Design the front panel of a tool chest's deepest drawer, which holds 10 kg. An aluminium pull will slide along its top edge from one end, and plastic caps then close the pull's ends.

Datum: middle of the lower edge, on the panel's front face.
- Pull: needs a downward lip 0.6 mm thick in its groove. The groove lies 10.9 to 12 ahead of the face, with its floor 77.75 up; the pull's roof is 84 up.
- Caps: each snaps a barb, 3.5 wide and 4.4 high, into the panel, 246.75 from centre and 78.25 up.
- Drawer box: underside 0.6 up; sides 255.5 from centre, with 12 mm tabs turned in against the panel's back.
- Chest: 531.8 wide inside. The next drawer starts 89 up.

Users pull with up to 100 N, with oily hands. One per chest, 10,000 a year.

The pull needs a 0.6 mm lip, so the whole front is folded from 0.6 mm DC01 and the lip comes free with the panel.

The top edge turns forward and then down, which puts the lip 11.15 to 11.75 mm ahead of the face, with 0.25 mm of play on each side in the pull's groove. It ends 78 mm up, 0.25 above the groove's floor. The same folds stiffen the long top edge where fingers pull.

The bottom edge turns back 12 mm under the drawer box. Spot welds there and on the side tabs tie the front to the box in two directions.

The panel is 523 mm wide, which leaves 4.4 mm a side in the chest. Two windows, 4.6 by 4.9 mm, take the caps' barbs with room for powder.

It is coated after welding, before the pull and caps go on.

The model, in FreeCAD:

```python
"""Deep front."""

import FreeCAD as App
import Part
from FreeCAD import Vector

THIN = 0.6
LAP = 12  # spot-welding flange
CHEST_W = 533  # outside width of the chest
PULL_OUT = 13
PULL_H = 13.5
PULL_WALL = 1
PULL_PLAY = 0.25
LIP = 7
TONGUE = 4.4
BARB_AT = 13
WINDOW = 4
GROOVE = PULL_WALL + THIN + 2 * PULL_PLAY
DEEP_WIDTH, DEEP_HEIGHT = CHEST_W - 10, 85


def fillet_at(shape, y, z, radius):
    """Round the lengthwise edge that runs through (0, y, z)."""
    point = Vector(0, y, z)
    edge = min(shape.Edges, key=lambda e: e.CenterOfMass.distanceToPoint(point))
    return shape.makeFillet(radius, [edge])


def make_front(width, height):
    """Its top is folded forward and down into a finger grip, which the pull covers.

    The origin lies PULL_OUT ahead of the panel's front face, in the plane of the pull's face; Y points back.
    """
    lip = GROOVE - PULL_PLAY
    top = height - lip
    profile = [
        (lip, height - LIP), (lip, top), (PULL_OUT, top), (PULL_OUT, 0), (PULL_OUT + LAP, 0),
        (PULL_OUT + LAP, THIN), (PULL_OUT + THIN, THIN), (PULL_OUT + THIN, top + THIN),
        (lip - THIN, top + THIN), (lip - THIN, height - LIP),
    ]
    points = [Vector(-width / 2, y, z) for y, z in profile]
    front = Part.Face(Part.makePolygon(points + points[:1])).extrude(Vector(width, 0, 0))

    # each bend has an inside radius of THIN
    bends = [
        ((lip, top), (lip - THIN, top + THIN)),
        ((PULL_OUT, top), (PULL_OUT + THIN, top + THIN)),
        ((PULL_OUT + THIN, THIN), (PULL_OUT, 0)),
    ]
    for inside, outside in bends:
        front = fillet_at(front, *inside, THIN)
        front = fillet_at(front, *outside, 2 * THIN)

    window_x = (width - 2 * BARB_AT - WINDOW) / 2
    window_w, window_h = WINDOW + 0.6, TONGUE + 0.5
    windows = []  # windows for the end caps' barbs
    for x in (-window_x, window_x):
        corner = Vector(x - window_w / 2, PULL_OUT, height - PULL_H / 2 - window_h / 2)
        window = Part.makeBox(window_w, THIN, window_h, corner)
        edges = [e for e in window.Edges if abs(e.tangentAt(e.FirstParameter).y) > 0.9]
        windows.append(window.makeFillet(0.3, edges))
    return front.cut(windows)


result = make_front(DEEP_WIDTH, DEEP_HEIGHT)
Part.show(result)
```
